Design the contact that earths the side of a card's faceplate to the wall of its bay. The faceplate's side is 0.8 mm stainless sheet, 11.3 mm high. On one side of the card its flat reaches 10.4 mm forward from the rear edge, where a rounded bend begins; on the other it reaches 11 mm, and the faceplate's screw ear stands out 0.2 ahead of it. Each side has a 1.7 mm hole 3 mm ahead of the rear edge, 5.8 above its underside. The bay's wall runs parallel to it, 0.6 to 0.9 mm away. The card enters rear edge first and is drawn out again a few times in its life. Up to 0.5 mm is free behind the rear edge. The contact must not turn about its fixing. Both sides of the card carry one, so 200,000 a year are needed.

A single hole fixes the piece, so the shape itself has to stop it turning. A short lip folds down over the sheet's rear edge, 0.2 clear of it, and meets the edge if the spring tries to swing. A flat-head rivet of 1.6 mm goes through a matching 1.7 hole.

The material is stainless spring strip, 301, 0.05 thick and 8.4 wide, from a progressive die. The strip lies flat round the rivet, then rises forward to a crest 1.0 above the sheet, so it still touches at a gap of 0.9. At 0.6 it closes by about 0.4 over an arm of 4.7. The tip, 1.5 ahead of the crest, sinks 1.48 times as far and meets the sheet after about 0.32: 1.5 x 193,000 x 0.05 x 0.32 / 4.7² = 210 MPa. Propped there, the strip is stiffer, and the last 0.08 adds some 165. The 375 MPa in all is still well inside what spring strip bears.

The gentle slope faces the rear and leads the card in. Ahead of the crest the strip turns down again, so it also slides out. One slit of 0.45 makes two fingers that touch independently.

CAD program (FreeCAD, mm):

```python
"""Side shield spring. It stands free until the card is in the server, and then presses on the bay's side wall. Its rear lip keeps it from turning on the rivet.
x runs to the rear, with the sheet's rear edge at 10.2; z = 0 is the sheet's outer face."""

import FreeCAD as App
import Part
from FreeCAD import Vector

PLATE_T = 0.8
BACK = 10.2
RIVET_X = 7.2
RIVET_HOLE = 1.7
THIN_T = 0.05
SLIT = 0.45
CLIP_X = BACK + 4.5 * THIN_T
SIDE_SPRING, SIDE_SPRING_W = [(CLIP_X, -PLATE_T), (CLIP_X, THIN_T / 2), (5.6, THIN_T / 2), (0.9, 1.0), (-0.6, 0.5)], 8.4


def side(line, d):
    """The line moved to its left by d, with sharp corners."""
    points = [Vector(x, 0, z) for x, z in line]
    normals = [Vector(a.z - b.z, 0, b.x - a.x).normalize() for a, b in zip(points, points[1:])]
    moved = []
    for p, n1, n2 in zip(points, normals[:1] + normals, normals + normals[-1:]):
        moved.append(p + (n1 + n2) * (d / (1 + n1.dot(n2))))
    return moved


left = side(SIDE_SPRING, THIN_T / 2)
right = side(SIDE_SPRING, -THIN_T / 2)

profile = Part.Face(Part.makePolygon(left + right[::-1] + left[:1]))
profile.translate(Vector(0, -SIDE_SPRING_W / 2, 0))
spring = profile.extrude(Vector(0, SIDE_SPRING_W, 0))

# The bends: inside radius first, then outside
inside = [left[1], right[2], left[3]]
outside = [right[1], left[2], right[3]]
for corners, radius in ((inside, 4 * THIN_T), (outside, 5 * THIN_T)):
    edges = [e for e in spring.Edges if any(e.CenterOfMass.distanceToPoint(c) < 1e-4 for c in corners)]
    spring = spring.makeFillet(radius, edges)

spring = spring.cut(Part.makeBox(SIDE_SPRING[2][0] + 1.2, SLIT, 3, Vector(-1, -SLIT / 2, -1)))
spring = spring.cut(Part.makeCylinder(RIVET_HOLE / 2, 2 * PLATE_T, Vector(RIVET_X, 0, -PLATE_T)))

result = spring
Part.show(result)
```
